We need 50,000 cases a year to hold the snap switch, dials and control terminals of a 600 V overload relay, loaded from the right, closed by a 1.8 mm cover and fixed in a housing bay 11.7 mm deep, which has a dovetail slot at the top and 3.1 mm holes 15 and 36 mm up at the back. Measured forward from the mounting plate and up from the relay's foot, a rocker with 40° knife edges swings 24° at 42.5/33 mm under a 7.5 N spring, an actuator turns at 6.8/38 mm, and two 6.6 mm dials pass the front at 83/57.4 and 83/47.2 mm, above a 7.5 mm reset stem at 37.55 mm. Brass terminals 1 mm thick and 7.6 mm wide sit at 76/25.6 mm, leaning 20°, and at 59.5/14, 33/14 and 15/14 mm, leaning 30°, with wires and screwdriver coming from the front and below.

Everything inside drops in from one side, so the case is an open tray whose ribs and pockets face the mould's opening. It is injection moulded in PBT-GF30 V0, which insulates the two control circuits and resists flame. The front openings need a slide, and so do the dovetail and the pegs at the back, which stand out from the walls across the mould's opening.

The tray is 9.8 mm deep with a 1.2 mm floor, which with the 1.8 mm cover fits the 11.7 mm bay. Terminals stand in slots 1.04 mm wide for 1 mm brass, open toward the cover, which then traps them. Sloping channels lead wire and screwdriver to each one.

The rocker's seat opens 72°. Its 40° edge sweeps 24°, which leaves 4° free at each end. A 2.4 mm post carries the actuator. The dials pass through 6.8 mm holes, with 0.2 mm of play.

A dovetail holds the top to the housing. At the back two 3 mm pegs pass through it and are staked into 5 mm heads, so no screws take up room in the narrow bay.

The part in build123d (millimetres):

```python
"""Switch case, drawn with its pegs already staked; staked = False gives it as moulded. Open toward +x."""

from math import atan2, cos, degrees, radians, sin
from build123d import *

DRAFT = 0.55
PLAY = 0.2
TOP = 64
PLATE_FRONT = -6
PLATE_BACK = -4
CASE_X, INNER_X, GUIDE_X, SEAM = 33.4, 34.6, 36.9, 43.2
MID_X = (INNER_X + SEAM) / 2
FACE, FACE_IN, STEP_FACE, STEP, CASE_TOP = -83, -81.4, -84.3, (27.3, 42.8), 71.7
DIAL_X, DIAL_Z, SELECTOR_Z, DIAL_D, HUB_D = 39.2, 57.4, 47.2, 6.6, 6.2
TICKS = range(-128, 97, 32)
JOURNAL_Y = (3.7, 5.3)
CAM_Y = (7.1, 9.1)
BUTTON_Z = 37.55
STEM_W = 7.5
PUSH = 3.4
WINDOW = (30.2, 33.6)  # the flag's window
STEM_L = 29.8
TEST_AT = (35.7, -70, BUTTON_Z)
TEST_D = 2.2
TEST_LUG = 1.5
CARRIER_AT = (36.4, -39.7, 53.6)
CARRIER_W = 12
COMP_W = 10
ROCKER_AT = (-42.5, 33)
MANUAL = 24
RAILS = (1.9, 3.2)
KNIFE_R = 0.3
NOSE_GUIDE = (-73, -66, 43.8, 45)
ACTUATOR_AT = (-6.8, 38)
POST_D = 2.4
STUDS, STUD_D = [(-68.4, 67.6), (-19.5, 29.65), (-48.5, 13), (-66.8, 18.2)], 2.4
PEGS, PEG_D = [(15, PLATE_FRONT, PLATE_BACK), (36, -2.6, -1.1)], 3  # height, root and underside of the head
FRONT_TILT = 20
TILT = 30
TERMINAL_T = 1
TERMINAL_R = 0.8
TERMINAL_W = 7.6
FRONT_TERMINAL, TERMINALS = (-76, 25.6), [(-59.5, 14), (-33, 14), (-15, 14)]  # 97; 98, 95, 96
SHELF_Z = 20.9
SHELF_L = 6.2
CONTACT_GAP = 1.3
LEAF_X = 39.6
LEAF_T = 0.15
LEAF_LAP = 3
DETENT_W = 5


def step(start, length, angle):
    return start[0] + length * cos(radians(angle)), start[1] + length * sin(radians(angle))


def tilted(origin, *points, tilt=TILT):
    """Points given along a terminal's screw and up its pad."""
    return [step(step(origin, inward, tilt), up, tilt + 90) for inward, up in points]


TERMINAL_LINE = tilted((0, 0), (0.5, -3.3), (0.5, 4.3)) + [(y, SHELF_Z - TERMINAL_T / 2 - TERMINALS[0][1]) for y in (-0.3, SHELF_L)]
FRONT_LINE = tilted((0, 0), (0.5, 3.3), (0.5, -4.33), tilt=FRONT_TILT)
FRONT_LINE += [(6, FRONT_LINE[-1][1])]
SIDE = [(-60.7, TOP + PLAY), (-60.7, 62), (-24.6, 62), (-24.6, 42), (-2.6, 42), (-2.6, 21), (PLATE_FRONT, 21), (PLATE_FRONT, 9),
        (-62.5, 9), (-81.5, 15.7), (-84, 21.4), (STEP_FACE, STEP[0]), (STEP_FACE, STEP[1]), (FACE, STEP[1])]
CASE_SIDE = SIDE + [(FACE, 69.5), (FACE - 0.6, 70), (FACE - 0.6, 71.1), (FACE, CASE_TOP), (-64.3, CASE_TOP), (-64.3, TOP + PLAY)]


def rect(u0, u1, v0, v1):
    return [(u0, v0), (u1, v0), (u1, v1), (u0, v1)]


def disc(at, d):
    with BuildSketch(mode=Mode.PRIVATE) as sketch, Locations(at):
        Circle(d / 2)
    return sketch.sketch


def wedge(at, heading, spread, length, radius):
    with BuildSketch(mode=Mode.PRIVATE) as sketch:
        Polygon(at, step(at, length, heading - spread), step(at, length, heading + spread), align=None)
        if radius:
            offset(amount=radius)
    return sketch.sketch


def knife_seat(wider=0):
    return wedge(ROCKER_AT, 180 + MANUAL / 2, 36, 2.1, KNIFE_R + PLAY / 2 + wider)


def band(line, thickness, radius):
    """The section of a strip that is bent along a line, with that inside radius."""
    with BuildSketch(mode=Mode.PRIVATE) as sketch:
        with BuildLine():
            FilletPolyline(*line, radius=radius + thickness / 2)
        for edge in sketch.pending_edges:
            if edge.geom_type == GeomType.LINE:
                with Locations(Location(edge @ 0.5, degrees(atan2((edge % 0).Y, (edge % 0).X)))):
                    Rectangle(edge.length, thickness)
            else:
                with BuildLine(mode=Mode.PRIVATE) as bend:
                    arcs = [ThreePointArc(*[edge @ u + (edge @ u - edge.arc_center).normalized() * side * thickness / 2 for u in (0, 0.5, 1)]) for side in (-1, 1)]
                    Line(arcs[0] @ 0, arcs[1] @ 0)
                    Line(arcs[0] @ 1, arcs[1] @ 1)
                add(Face(bend.wire()))
    return sketch.sketch


def pad(axis, start, end, outline, taper=DRAFT, mode=Mode.ADD):
    """Sketches an outline across an axis and extrudes it from start to end, narrowing by the draft."""
    plane, way = {"x": (Plane.YZ, 1), "y": (Plane.XZ, -1), "z": (Plane.XY, 1)}[axis]
    plane, depth = plane.offset(way * start), way * (end - start)
    with BuildPart(mode=Mode.PRIVATE) as feature:
        with BuildSketch(plane):
            Polygon(*outline, align=None) if isinstance(outline, list) else add(outline)
        extrude(amount=depth)
        if taper:
            draft(feature.faces() - feature.faces().filter_by(plane), plane, taper if depth > 0 else -taper)
    add(feature.part, mode=mode)


def pocket(axis, start, end, outline, taper=DRAFT):
    pad(axis, start, end, outline, taper, Mode.SUBTRACT)


def screwdriver_hole(mode):
    pad("y", STEP_FACE - 1, -78, disc((DIAL_X, 22.8), 6), mode=mode)
    pad("y", STEP_FACE - 1, -76.5, rect(DIAL_X - 2, DIAL_X + 2, 12, 22), mode=mode)


NO_ROOT = (LEAF_X, FRONT_TERMINAL[0] + FRONT_LINE[-1][0] - LEAF_LAP, SHELF_Z + CONTACT_GAP)
staked = True

chamber = [(FACE_IN, WINDOW[0]), (FACE_IN, 70.2), (-65.8, 70.2), (-65.8, 60.4), (-26.2, 60.4), (-26.2, 40.5), (-4.1, 40.5), (-4.1, 22.5),
           (-7.5, 22.5), (-7.5, 10.6), (-10.2, 10.6)]
for at in reversed(TERMINALS):
    chamber += tilted(at, (3.5, -2.2), (0.5, -2.2), (0.5, 2.2), (5, 2.2)) + [(at[0] + 4, SHELF_Z - TERMINAL_T), (at[0] - 3.4, SHELF_Z - TERMINAL_T)]
    chamber += tilted(at, (-1.1, 4.9), (-9, 4.9))
chamber += [(-72.1, 19.8), (-68, 19.8), (-68, 21.2), (-72, 21.2), (-72, 24.4)]
chamber += tilted(FRONT_TERMINAL, (0.5, -2.2), (0.5, 2.2), (4.4, 2.2), tilt=FRONT_TILT) + [(-58, 29.1), (-58, WINDOW[0])]
with BuildPart() as case:
    pad("x", SEAM, CASE_X, CASE_SIDE)
    pocket("x", SEAM, INNER_X, chamber)
    pocket("x", SEAM, INNER_X, rect(-27, -24, 48, 59.2))  # for the compensator
    pocket("x", SEAM, INNER_X, rect(-20, -12.5, 40, 43))  # for the actuator
    pocket("x", SEAM, INNER_X, rect(-54.6, -48.5, 10.6, 15))  # keeps the wall even
    # Terminal seats, with room for wire and screwdriver
    seat = DIAL_X - TERMINAL_W / 2
    for at, line in [(FRONT_TERMINAL, FRONT_LINE)] + [(at, TERMINAL_LINE) for at in TERMINALS]:
        pocket("x", seat, SEAM, band([(at[0] + y, at[1] + z) for y, z in line], TERMINAL_T + 0.04, TERMINAL_R - 0.02), -DRAFT)
    for at in TERMINALS:
        pocket("x", SEAM, seat, tilted(at, *rect(-22, 0.3, -8, 3.6)))
    pocket("x", SEAM, seat, tilted(FRONT_TERMINAL, *rect(-5.6, 0.3, -14, 3.6), tilt=FRONT_TILT))
    pocket("x", SEAM, seat, rect(NO_ROOT[1] - PLAY, -70, 22, NO_ROOT[2] + LEAF_T + PLAY))  # for the signal leaf's root
    screwdriver_hole(Mode.SUBTRACT)
    # Front: seat of the cover's apron, button slot, window, dials and scale
    pocket("x", SEAM, GUIDE_X, rect(-85, -82.2, STEP[0] - 0.1, STEP[1] + 0.1))
    pocket("x", SEAM, GUIDE_X, rect(-85, -81, WINDOW[0], STEP[1] + 0.1))
    pocket("y", -84, -81, rect(36.5, 42, 64.5, 68.8), 0)
    for z in (DIAL_Z, SELECTOR_Z):
        pocket("y", -84, -81, disc((DIAL_X, z), DIAL_D + PLAY), 0)
    with BuildSketch(Plane.XZ.offset(-FACE)), Locations((DIAL_X, DIAL_Z)):
        with PolarLocations(3.8, len(TICKS), 90 - TICKS[-1], TICKS[-1] - TICKS[0], endpoint=True):
            Rectangle(1.2, 0.3)
    extrude(amount=-0.3, mode=Mode.SUBTRACT)
    # Guides of button, flag and compensator, stops, and seat of the detent spring
    low, high = BUTTON_Z - STEM_W / 2 - PLAY, BUTTON_Z + STEM_W / 2 + PLAY
    pad("x", INNER_X, GUIDE_X, [(-82, 29.5), (-78.3, 29.5), (-78.3, low - 1.2), (-57, low - 1.2), (-57, low), (-82, low)], 0)
    end = STEP_FACE + STEM_L + PUSH
    pad("x", INNER_X, GUIDE_X, [(-82, high), (end, high), (end, 35.4), (end + 1.6, 35.4), (end + 1.6, 45), (end, 45), (end, high + 1.1), (-82, high + 1.1)], 0)
    pocket("x", GUIDE_X, INNER_X - 0.05, rect(-85, end, low, high), 0)
    pad("x", CASE_X + 1, GUIDE_X, rect(TEST_AT[1] - TEST_LUG, TEST_AT[1], BUTTON_Z - TEST_D / 2, BUTTON_Z + TEST_D / 2))
    pocket("x", CASE_X, 35.9, rect(-85, -79.5, 29, 32.6), 0)
    pad("x", INNER_X, GUIDE_X, rect(*NOSE_GUIDE))  # backs the flag's nose against the selector's ramp
    under, over = CARRIER_AT[2] - CARRIER_W / 2, CARRIER_AT[2] + COMP_W / 2  # the trip load bears here; the play lies opposite
    pad("x", INNER_X, SEAM - PLAY, rect(-69, -48, 46.25, under))
    for y0, y1, z0, z1 in [(-1.2, 1.2, 47.3, 48.4), (-2.8, -1.15, over, 61), (1.15, 2.8, over, 61)]:
        pad("x", INNER_X, 37.9, rect(CARRIER_AT[1] + y0, CARRIER_AT[1] + y1, z0, z1), 0)
    pad("x", INNER_X, SEAM - PLAY - DETENT_W, rect(-71, -69.6, 49.5, 54.6))
    pad("x", INNER_X, SEAM - PLAY, rect(-68.3, -67.1, 50.4, 53.7))
    # Saddle against the cam's load, pivots, and bosses for the cover's studs, of which one stops the actuator
    pad("x", INNER_X, 37.6, rect(FACE + 5.8, FACE + CAM_Y[0], DIAL_Z - 3.8, DIAL_Z + 3.8), 0)
    pocket("y", FACE + JOURNAL_Y[1], FACE + CAM_Y[0], disc((DIAL_X, DIAL_Z), HUB_D + PLAY / 2), 0)
    pad("x", INNER_X, SEAM - 0.1, disc(ACTUATOR_AT, POST_D))
    for boss in (knife_seat(1.3), disc((-32.5, 30), 2.4)):
        pad("x", INNER_X, MID_X - RAILS[1] - PLAY, boss, 0)
    pocket("x", CASE_X, GUIDE_X, knife_seat(), 0)
    for at in STUDS:
        pad("x", INNER_X, SEAM, disc(at, 5.8))
        pocket("x", SEAM, CASE_X, disc(at, STUD_D + PLAY))
        pocket("x", CASE_X, CASE_X + 1, disc(at, 4), 0)
    # Dovetail, tongue and heat-staked pegs, which hold it on the housing
    pad("y", -60.8, -56.5, [(DIAL_X - 1.5, 61.8), (DIAL_X + 1.5, 61.8), (DIAL_X + 2.35, TOP), (DIAL_X - 2.35, TOP)], 0)
    pad("x", SEAM, 41.4, rect(-25, -21, 59.6, 61.6), 0)
    for z, root, head in PEGS:
        pad("y", root - 0.2, head + (0 if staked else 2.8), disc((DIAL_X, z), PEG_D), 0)
        if staked:
            pad("y", head, head + 1, disc((DIAL_X, z), 5), 0)

result = case.part
```
